The floor of a hospital delivery robot, which carries its casters and drives. Datum: the floor under the middle of the drive axle; y rearward, z up; mm.
- Four casters, 100 high, trail 30, four M8 on 61.5 × 51.5, at (±172, −240) and (±160, 180). Up to 600 N each.
- Drive arms pivot at x ±163.5, y −120, z 46, in 32 high brackets welded on. The arms reach down to z 29. Their 30 high M6 rubber stops stand at (±163.5, −59), tops at z 56.
- Drive wheels 160 × 40: inner faces x ±190, axle z 80, 12 travel each way.
- Upright cross-members weld on top at y −180 and 140.
- Bumper slides hang underneath on M6: (±58, −220.5), (±58, 180.5). Ballast, M8: (±100, 162).
- Grommets for 24 mm holes: (0, −220.5), (0, 180.5), (0, 80).
- Room: x ±222, y −285 to 235, 15 off the floor.
- 40 a year.

The casters want a face 100 mm up, while the arms reach down to 29. One sheet bent to a hat gives both: flanges at 100 and a pan between them whose floor lies 22 to 26 mm up, 3 mm under the arms. The pan's front wall takes the pivot brackets.

Four parallel bends in laser-cut S235 need no special tooling. The thickness comes from the front flange. Two casters at 600 N, with their wheels trailing forward, act 90 mm from the cross-member: 108 N m on a section 432 wide and 4 thick (1,152 mm³) is 94 MPa. At 3 mm it would be 167 MPa, too near the yield of 235 for a part that meets sills all day.

The pan is 392 mm wide, which would run into the wheels, so between y −76 and 76 it narrows to 372 and leaves 4 mm a side. The caster and ballast holes are 10.5 mm, for the pilots of M8 weld nuts, so nobody has to hold a nut inside.

CAD program (build123d, mm):

```python
"""Chassis tray."""

from build123d import *

M3, M4, M5, M6, M8, M10, M12 = 3, 4, 5, 6, 8, 10, 12
CLEAR = {M3: 3.4, M4: 4.5, M5: 5.5, M6: 6.6, M8: 9, M10: 11}
WELD_NUT = {M6: (8, 11, 5, 0.75), M8: (10.5, 14, 6.5, 0.9), M10: (12.5, 17, 8, 1.15), M12: (14.8, 19, 10, 1.4)}  # DIN 929: hole, flats, height, pilot
CHASSIS_GROMMET = (24, 18, 4)
MID = -20
TRAY_T, TRAY_HALF, TRAY_FRONT, TRAY_REAR, TRAY_Z = 4, 216, -281, 221, 100
PAN_HALF, PAN_FRONT, PAN_Z, WHEEL_NOTCH = 196, -148, 22, 76
PLATE_Z = 180
DRAIN_HOLE = (0, 80)
WEIGHT_SCREW = (100, 162)
CASTERS = [(172, -240), (-172, -240), (160, 180), (-160, 180)]
CASTER_HOLES = (61.5, 51.5)
CASTER_SCREWS = [(x + i * CASTER_HOLES[0] / 2, y + j * CASTER_HOLES[1] / 2) for x, y in CASTERS for i in (1, -1) for j in (1, -1)]
ARM_IN = 141
ARM_W = 45
ARM_X = ARM_IN + ARM_W / 2
DROOP_Y = -59
GUIDE_FRONT = -250
GUIDE_DEPTH = 59
GUIDE_SCREW_X = 58
X, Y, Z = Vector(1, 0, 0), Vector(0, 1, 0), Vector(0, 0, 1)
UP = (Align.CENTER, Align.CENTER, Align.MIN)
CUT, KEEP = Mode.SUBTRACT, Mode.INTERSECT
SIDES = (1, -1)


def facing(point, way, across=None):
    """A place whose z points the given way."""
    return Plane(origin=point, x_dir=across or (Y if abs(Vector(way).X) > 0.9 else X), z_dir=way).location


def pegs(points, way, d, length, mode=Mode.ADD):
    """Cylinders that start at the points and run the given way."""
    with Locations(*[facing(point, way) for point in points]):
        Cylinder(d / 2, length, align=UP, mode=mode)


def holes(points, way, d, depth):
    pegs(points, way, d, depth, CUT)


def outline(plane, corners):
    """A polygon; a third number at a corner is its radius."""
    area = sum(a[0] * b[1] - b[0] * a[1] for a, b in zip(corners, [*corners[1:], corners[0]]))
    with BuildSketch(plane) as sketch:
        Polygon(*[corner[:2] for corner in (corners if area > 0 else corners[::-1])], align=None)
        for u, v, radius in (corner for corner in corners if len(corner) > 2 and corner[2]):
            fillet(sketch.vertices().sort_by_distance((u, v, 0))[0], radius)
    return sketch.sketch


def strip(plane, path, t, radius=None):
    """The section of bent sheet: path is one face, the metal lies to its left, and radius is inside each bend."""
    ways = [(Vector(*b[:2]) - Vector(*a[:2])).normalized() for a, b in zip(path, path[1:])]
    near, far = [], []
    for point, before, after in zip(path, [ways[0], *ways], [*ways, ways[-1]]):
        inner, turn = point[2] if len(point) > 2 else radius or t, before.cross(after).Z
        shift = Z.cross(before + after) * (t / (1 + before.dot(after)))
        radii = (0, 0) if abs(turn) < 0.01 else (inner + t, inner) if turn > 0 else (inner, inner + t)
        near.append((*point[:2], radii[0]))
        far.append((point[0] + shift.X, point[1] + shift.Y, radii[1]))
    return outline(plane, near + far[::-1])


def other_end(y, about=MID):
    return 2 * about - y


def on(points, z):
    return [(x, y, z) for x, y in points]


def both_sides(points):
    return [(side * x, *rest) for side in SIDES for x, *rest in points]


def both_ends(points, about=MID):
    return [*points, *[(-x, other_end(y, about), *rest) for x, y, *rest in points]]


GUIDE_Y = GUIDE_FRONT + GUIDE_DEPTH / 2
GUIDE_SCREWS = both_ends(both_sides([(GUIDE_SCREW_X, GUIDE_Y)]))

half = [(PAN_FRONT, TRAY_Z), (PAN_FRONT, PAN_Z)]
waist = PAN_FRONT - 3 * TRAY_T
edge = [(TRAY_HALF, TRAY_FRONT, 10), (TRAY_HALF, waist, 4), (PAN_HALF, waist, 4), (PAN_HALF, -WHEEL_NOTCH, 3), (ARM_IN + ARM_W, -WHEEL_NOTCH, 4), (ARM_IN + ARM_W, WHEEL_NOTCH, 4),
        (PAN_HALF, WHEEL_NOTCH, 3), (PAN_HALF, other_end(waist), 4), (TRAY_HALF, other_end(waist), 4), (TRAY_HALF, TRAY_REAR, 10)]
with BuildPart() as tray:
    extrude(strip(Plane.YZ, [(TRAY_FRONT, TRAY_Z), *half, *[(other_end(y), z) for y, z in half[::-1]], (TRAY_REAR, TRAY_Z)], TRAY_T), TRAY_HALF + 1, both=True)
    extrude(outline(Plane.XY, edge + [(-x, y, r) for x, y, r in edge[::-1]]), PLATE_Z, mode=KEEP)
    holes(on(CASTER_SCREWS + both_sides([WEIGHT_SCREW]), TRAY_Z), Z, WELD_NUT[M8][0], TRAY_T)
    holes(on(GUIDE_SCREWS, TRAY_Z), Z, CLEAR[M6], TRAY_T)
    holes(on(both_ends([(0, GUIDE_Y)]), TRAY_Z), Z, CHASSIS_GROMMET[0], TRAY_T)  # cables of the bumper switches
    holes(both_sides([(ARM_X, DROOP_Y, PAN_Z)]), Z, CLEAR[M6], TRAY_T)
    holes([(*DRAIN_HOLE, PAN_Z)], Z, CHASSIS_GROMMET[0], TRAY_T)

result = tray.part
```
